This backbone of a small belt conveyor rests on brackets 762 mm apart, carries 36 kg on the stopped belt, and its tail enters a machine opening 55 mm high. Heights are from the spindle axis, lengths from mid-length. A 140 x 3.2 mm bedplate, its 11 mm wide keel reaching 6.7 mm down, has its surface at +16. The 152 mm belt returns with its inside at -16 and a V-guide of 5 x 3 mm. Head plates 162 mm apart hold the spindles; the tail's slide 31 mm. Two 9 x 9 mm racks, 62 mm off centre, undersides at -10.5, mesh with a cross pinion at 542 mm and +3.15; its bushes need 13.5 mm seats. The racks' 3 mm stop pins point down at 519 mm, and run 10 mm out and 21 mm in. Six M4 screws hold the bedplate, 44 mm off centre on both sides, at mid-length and at 480 mm either way. The drive end's stops and, pushed in, the tail's link bear at 550 mm. Return rollers at 381 mm, tops at -17.8, must leave sideways. Dry indoor use; 2,000 a year.

The opening wants a shallow frame and the load a stiff one. A hollow 6063-T6 extrusion 45 mm high gives both, and 2,000 a year pay for its die. Its two decks alone, about 118 x 2.5 mm and 23 mm apart, would take 353 N at midspan with 11 MPa.

The die also forms the bed's recess, a rack channel 12 x 9.5 mm on each side, and side T-slots in which the head plates can be clamped anywhere along their travel. Skirts stand 2.7 mm from the returning belt's edges. Two ribs underneath lead the V-guide with 1 mm of play a side.

Extruded widths scatter, so the sides are made 163 mm apart and milled to 162 under the head plates. The drive end is milled too, because the stops square the spindle against it. Windows 52 x 12 mm in one skirt let the rollers out. The pinion's seats are reamed, and the frame is anodised.

The model, in build123d:

```python
"""Frame."""

from math import hypot
from build123d import *

EAST = (1, 0, 0)
NORTH = (0, 1, 0)
UP = (0, 0, 1)
DOWN = (0, 0, -1)
SIDES = (-1, 1)
DIE_R = 0.5  # corners of extrusions
GROOVE_H = 3.5
SPINDLE_D = 32
SPINDLE_Y = 596
FRAME_L, FRAME_X, FRAME_WALL = 1100, 81, 2.5
PAD_STOCK, PAD_RUN_OUT = 0.5, 8  # the sides are extruded so much wider, and milled to FRAME_X under the head plates
SIDE_X = FRAME_X + PAD_STOCK
WINDOW_W, WINDOW_H, WINDOW_R = 52, 12, 2  # in the skirt behind each +x bracket: clip, roller and guard leave sideways for a belt change
BED_Z, UNDER_Z, SKIRT_Z, SKIRT_X = SPINDLE_D / 2, -13, -29, 78.7  # the skirts stand 2.7 from the returning belt's edges
SLOT_Z, SLOT_MOUTH, SLOT_LIP, SLOT_W, SLOT_DEPTH = 3, 8, 2.5, 14, 9
FRAME_R, SLOT_R, PANEL_ZS, PANEL_DEPTH = 1.5, 2, (-25.5, -6), 0.6  # top edge, the slot's floor, and the sunk band along the skirt
BED_W, BED_T, BED_PLAY = 140, 3.2, 0.2
KEEL_H = GROOVE_H + BED_T
KEEL_CHANNEL = 12.6
KEEL_PLAY = 0.4  # under the keel, so that the bedplate seats on its wings alone
RETURN_GROOVE_W, RETURN_GROOVE_FLOOR, RETURN_GROOVE_ZS = 6.4, 4.4, (-15, -12)  # between two ribs, it leads the returning V-guide with 1 of play a side
FRAME_RIB_X = 30
BED_SCREW_X, BED_SCREW_YS, BED_SCREW_PAD = 44, (-480, 0, 480), 10
PLATE_L = 130.5
LINK_AT = 21
LINK_T = 8
TAKE_UP, COLLAPSE = 10, 21  # collapsed, the shortest belt and its V-guide pass sideways over the head plates
PINION_Y = -542
PINION_HOLE = 13.5
MESH_GAP = 0.15  # between the pitch lines, so that a rack may lie 0.3 high or 0.2 low
PINION_Z = SLOT_Z + MESH_GAP
RACK_W = 9
RACK_X = 62
CHANNEL_W, CHANNEL_H = RACK_W + 3, RACK_W + 0.5  # as extruded; only the floor guides the rack
CHANNEL_Z = UNDER_Z + FRAME_WALL + CHANNEL_H / 2
RACK_Y = -SPINDLE_Y + LINK_AT + LINK_T / 2
STOP_PIN_AT = 52
STOP_PIN_D = 3
STOP_SLOT_W = 4
STOP_SLOT_YS = (RACK_Y + STOP_PIN_AT - TAKE_UP + (STOP_SLOT_W - STOP_PIN_D) / 2, RACK_Y + STOP_PIN_AT + COLLAPSE)
BUSH_X = RACK_X + CHANNEL_W / 2
PAD_YS = (PLATE_L + COLLAPSE + 0.5 - SPINDLE_Y, SPINDLE_Y - PLATE_L - 0.5)  # where the frame's milled pads end
STAND_Y = 381


def aim(at, way, across=None):
    """A place whose z points along way."""
    return Plane(origin=at, z_dir=way, x_dir=across).location


def outline(points, radius=0.0):
    """A closed outline; radius rounds every corner, a point's third number only that corner."""
    clockwise = sum(a[0] * b[1] - a[1] * b[0] for a, b in zip(points, points[1:] + points[:1])) < 0
    with BuildSketch() as sketch:
        with BuildLine():
            Polyline([p[:2] for p in (points[::-1] if clockwise else points)], close=True)
        make_face()
        for r in sorted({p[2] if len(p) > 2 else radius for p in points} - {0}):
            spots = [p for p in points if (p[2] if len(p) > 2 else radius) == r]
            fillet([v for v in sketch.vertices() if any(hypot(v.X - p[0], v.Y - p[1]) < 0.001 for p in spots)], r)
    return sketch.sketch


def both_sides(half):
    """The points of an outline that is symmetric about x = 0."""
    return half + [(-p[0], *p[1:]) for p in reversed(half)]


def prism(sketch, axis, start, end, mode=Mode.ADD, taper=0.0):
    """Extrudes a sketch, drawn in the other two coordinates in their order, along the axis."""
    plane, way = {"X": (Plane.YZ, EAST), "Y": (Plane.XZ, NORTH), "Z": (Plane.XY, UP)}[axis]
    way = Vector(way)
    extrude(Pos(way * start) * (plane * sketch), abs(end - start), way if end > start else -way, taper=taper, mode=mode)


def turned(profile, mode=Mode.ADD):
    """Revolves (radius, z) points about z."""
    revolve(Plane.XZ * outline(profile), Axis.Z, mode=mode)


def holes(places, way, d, depth, sink=0.0, pilot=None):
    """Holes from places along way, with a 90 degree countersink or a deeper pilot (d, depth) that ends in a drill's point."""
    profile = [(0, 0), (sink / 2, 0), (d / 2, (sink - d) / 2)] if sink else [(0, 0), (d / 2, 0)]
    profile += [(d / 2, depth)]
    profile += [(pilot[0] / 2, depth), (pilot[0] / 2, pilot[1]), (0, pilot[1] + 0.3 * pilot[0])] if pilot else [(0, depth)]
    with BuildPart(mode=Mode.PRIVATE) as tool:
        turned(profile)
    with Locations([aim(p, way) for p in places]):
        add(tool.part, mode=Mode.SUBTRACT)


def rounded(at, w, h, r):
    with BuildSketch() as sketch, Locations(at):
        RectangleRounded(w, h, r)
    return sketch.sketch


def slot(a, b, w):
    """A round-ended slot between the centres a and b."""
    with BuildSketch() as sketch:
        SlotCenterPoint((Vector(a) + Vector(b)) / 2, Vector(b), w)
    return sketch.sketch


def frame_section():
    """The frame's outline and its voids."""
    lip, floor, top, low = FRAME_X - SLOT_LIP, FRAME_X - SLOT_DEPTH, BED_Z - BED_T, UNDER_Z + FRAME_WALL
    mouth, room = [SLOT_Z + s * SLOT_MOUTH / 2 for s in SIDES], [SLOT_Z + s * SLOT_W / 2 for s in SIDES]
    wall, rim, roof, web, deck = FRAME_WALL, BED_W / 2 + BED_PLAY, top - FRAME_WALL, BUSH_X - CHANNEL_W, low + CHANNEL_H
    keel, keel_z, band = KEEL_CHANNEL / 2, BED_Z - KEEL_H - KEEL_PLAY, SIDE_X - PANEL_DEPTH
    pad = [BED_SCREW_X + s * BED_SCREW_PAD / 2 for s in SIDES]
    rib, groove, (rib_z, groove_z) = RETURN_GROOVE_W / 2, RETURN_GROOVE_FLOOR / 2, RETURN_GROOVE_ZS
    half = [(keel, keel_z), (keel, top), (rim, top), (rim, BED_Z), (SIDE_X, BED_Z, FRAME_R),
            (SIDE_X, mouth[1]), (lip, mouth[1]), (lip, room[1]), (floor, room[1], SLOT_R), (floor, room[0], SLOT_R), (lip, room[0]), (lip, mouth[0]), (SIDE_X, mouth[0]),
            (SIDE_X, PANEL_ZS[1]), (band, PANEL_ZS[1] - PANEL_DEPTH), (band, PANEL_ZS[0] + PANEL_DEPTH), (SIDE_X, PANEL_ZS[0]), (SIDE_X, SKIRT_Z),
            (SKIRT_X, SKIRT_Z), (SKIRT_X, UNDER_Z), (rib + wall + 1, UNDER_Z), (rib + wall, rib_z), (rib, rib_z), (groove, groove_z)]
    voids = [
        [(wall / 2, groove_z + wall), (rib, groove_z + wall), (rib + wall, low), (FRAME_RIB_X, low), (FRAME_RIB_X, roof),
         (keel + wall, roof), (keel + wall, keel_z - wall), (wall / 2, keel_z - wall)],
        [(FRAME_RIB_X + wall, low), (web - wall, low), (web - wall, roof), (pad[1] + wall, roof), (pad[1], roof - wall), (pad[0], roof - wall), (pad[0] - wall, roof), (FRAME_RIB_X + wall, roof)],
        [(web, low), (BUSH_X, low), (BUSH_X, deck), (web, deck)],
        [(web, deck + wall), (BUSH_X, deck + wall), (BUSH_X, roof), (web, roof)],
        [(BUSH_X + wall, low), (band - wall, low), (band - wall, room[0] - wall), (BUSH_X + wall, room[0] - wall)]]
    return both_sides(half), [[(s * x, z) for x, z in void] for void in voids for s in SIDES]


outside, voids = frame_section()
with BuildSketch() as section:
    add(outline(outside, DIE_R))
    add([outline(void, DIE_R) for void in voids], mode=Mode.SUBTRACT)
with BuildPart() as piece:
    prism(section.sketch, "Y", -FRAME_L / 2, FRAME_L / 2)
    for end, y in zip(SIDES, PAD_YS):
        for x in (s * (FRAME_X + PAD_RUN_OUT) for s in SIDES):
            prism(slot((x, y), (x, end * SPINDLE_Y), 2 * PAD_RUN_OUT), "Z", SKIRT_Z, BED_Z, Mode.SUBTRACT)
        prism(rounded((end * STAND_Y, SKIRT_Z), WINDOW_W, 2 * WINDOW_H, WINDOW_R), "X", SKIRT_X, SIDE_X, Mode.SUBTRACT)
    holes([(-FRAME_X, PINION_Y, PINION_Z)], EAST, PINION_HOLE, 2 * FRAME_X)
    holes([(s * BED_SCREW_X, y, BED_Z - BED_T) for s in SIDES for y in BED_SCREW_YS], DOWN, 4, 2 * FRAME_WALL)
    for s in SIDES:  # the racks' stop pins run in these slots
        prism(slot(*[(s * RACK_X, y) for y in STOP_SLOT_YS], STOP_SLOT_W), "Z", UNDER_Z, CHANNEL_Z, Mode.SUBTRACT)

result = piece.part
```
